Each front leg of a reach truck ends in a wheel of 285 mm diameter, 100 mm wide, which needs a cover that keeps pallets and feet off the tread from above and behind. Taking the axle as datum, the leg's top is 102.5 mm above it and begins 160 mm behind it; across the truck, the leg's inner face is 458 mm from the centre line, upright plates to weld to stand from 458 to 466 and from 510 to 522, and the wheel runs from 525 to 625. The feet of a load backrest pass over at 173 mm above the axle, and the yearly need is 200.

A bent strip covers the wheel with no tooling, so this is 8 mm S235 plate, cut to about 304 × 167 mm and rolled once. The inner radius is 150 mm, which leaves 7.5 mm round the 142.5 mm tread. The outside then tops out at 158 mm above the axle, 15 mm under the backrest's feet.

The curve spans 55°. In front it ends with a 5 mm straight, and the wheel's face stays open. Behind, it runs into a straight tail that falls at 16° and meets the leg's top 187 mm behind the axle, past the leg's front end, so that it lands on solid metal.

The width runs from the leg's inner face at 458 mm to 625 mm, 167 mm in all, so the arch ends flush with the tyre. An arch that ended in line with the truck's side, at 617 mm, would leave 8 mm of the tyre bare from above, where a foot or a pallet could touch it.

The model, in FreeCAD:

```python
"""Wheel arch. x runs back from the axle and y up from it; z runs across the truck from one edge of the arch, not from the centre line."""

from math import cos, radians, sin, tan

import FreeCAD as App
import Part
from FreeCAD import Vector

LEG_TOP = 245
LEG_Y = 510
RAIL_W = 52
CHANNEL_Y = LEG_Y - RAIL_W
WHEEL_D = 285
WHEEL_W = 100
WHEEL_Y = 525
AXLE_Z = WHEEL_D / 2
ARCH_R = 150
ARCH_T = 8
ARCH_FRONT = 129
ARCH_SLOPE = 16


def strip(path, outer):
    """The section of a bent sheet: path is one face, and outer is the other."""
    a, b, c, d, e = path
    f, g, h, i, j = outer
    return Part.Face(Part.Wire([
        Part.makeLine(a, b),
        Part.Arc(b, c, d).toShape(),
        Part.makeLine(d, e),
        Part.makeLine(e, j),
        Part.makeLine(j, i),
        Part.Arc(i, h, g).toShape(),
        Part.makeLine(g, f),
        Part.makeLine(f, a),
    ]))


def arch_path(gap=0):
    """The arch's inner face about the axle, or the face gap outside it: a rolled crown and a tail that runs down to the outrigger."""
    front, back = radians(ARCH_FRONT), radians(90 - ARCH_SLOPE)
    middle = (front + back) / 2
    front_out, middle_out, back_out = [Vector(cos(a), sin(a), 0) for a in (front, middle, back)]
    start = front_out * ARCH_R - Vector(sin(front), -cos(front), 0) * 5
    top = LEG_TOP - AXLE_Z
    crown_end = back_out * ARCH_R
    end = Vector(crown_end.x + (crown_end.y - top) / tan(radians(ARCH_SLOPE)), top, 0)
    return [
        start + front_out * gap,
        front_out * (ARCH_R + gap),
        middle_out * (ARCH_R + gap),
        back_out * (ARCH_R + gap),
        end + back_out * gap,
    ]


section = strip(arch_path(), arch_path(ARCH_T))
arch = section.extrude(Vector(0, 0, WHEEL_Y + WHEEL_W - CHANNEL_Y))  # flush with the tyre's outer face

result = arch
Part.show(result)
```
